So that a pool cleaner's hose can't wind up, it needs a hollow fitting that turns endlessly under a union nut while water flows through at 95 L/min and 0.3 bar suction. Height zero is the top of a fixed thrust washer, 51 mm outside and 44.5 mm inside; a second such washer, 1 mm thick, lies above the part, under the nut's shoulder at 4.6 mm, the nut is 51.5 mm across inside, and its 44.5 mm opening ends at 12 mm. A standard 38 mm hose cuff, 36 mm deep with 1 degree of taper, pushes on above the nut and can pull with 100 N; the water is chlorinated and carries grit, and 30,000 are needed yearly.

It turns wet and without grease, so I mould it in acetal, which slides well on a plastic washer. The flange is 50.5 mm across and 3 mm thick; with the 1 mm upper washer that leaves 0.6 mm of end play. A 100 N pull spreads over π/4 × (50.5² − 44.5²) = 450 mm², about 0.2 MPa.

The 44 mm neck has 0.25 mm of play a side in the nut. Above it the spigot tapers from 38.6 to 37.4 mm over 36 mm, to wedge in the cuff, and the step at its root stops the hose. Its wall is 2.2 mm, so the narrowest bore is 33 mm.

The mould parts at the flange's lower face. No seam then crosses the spigot, where it would leak.

CAD program (CadQuery, mm):

```python
"""Swivel. The top of the fixed thrust washer, the brief's height zero, is at Z = 648; the spigot points up."""

import math
import cadquery as cq

WALL = 2.5
PLAY = 0.25  # running play between mouldings, a side
THRUST_AT = 647
WASHER = (51, 44.5, 1)
SWIVEL_FLANGE_T = 3
NECK_D, NECK_END = 44, 687
CUFF_D, CUFF_L, CUFF_TAPER = 38, 36, 1  # 38 mm pool hose cuff


def tan(degrees):
    return math.tan(math.radians(degrees))


SWIVEL_AT = THRUST_AT + WASHER[2]
CUFF_ROOT = CUFF_D / 2 + CUFF_L / 2 * tan(CUFF_TAPER)
CUFF_TIP = CUFF_D / 2 - CUFF_L / 2 * tan(CUFF_TAPER)

neck, flange, top, end = NECK_D / 2, WASHER[0] / 2 - PLAY, SWIVEL_AT + SWIVEL_FLANGE_T, NECK_END + CUFF_L

# The spigot takes a 38 mm pool hose cuff.
swivel = (
    cq.Workplane("XZ")
    .polyline([
        (neck - WALL + 0.5, SWIVEL_AT),
        (flange, SWIVEL_AT),
        (flange - 0.1, top),
        (neck, top),
        (neck - 0.4, NECK_END - 0.5),
        (neck - 0.9, NECK_END),
        (CUFF_ROOT, NECK_END),
        (CUFF_TIP, end - 1),
        (CUFF_TIP - 0.7, end),
        (CUFF_TIP - 2.2, end),
        (CUFF_ROOT - 2.2, NECK_END - 1),
        (CUFF_ROOT - 1.2, NECK_END - 2.2),
        (neck - WALL - 0.4, NECK_END - 3),
        (neck - WALL, SWIVEL_AT + 0.5),
    ])
    .close()
    .revolve(360, (0, 0, 0), (0, 1, 0))
)

result = swivel
```
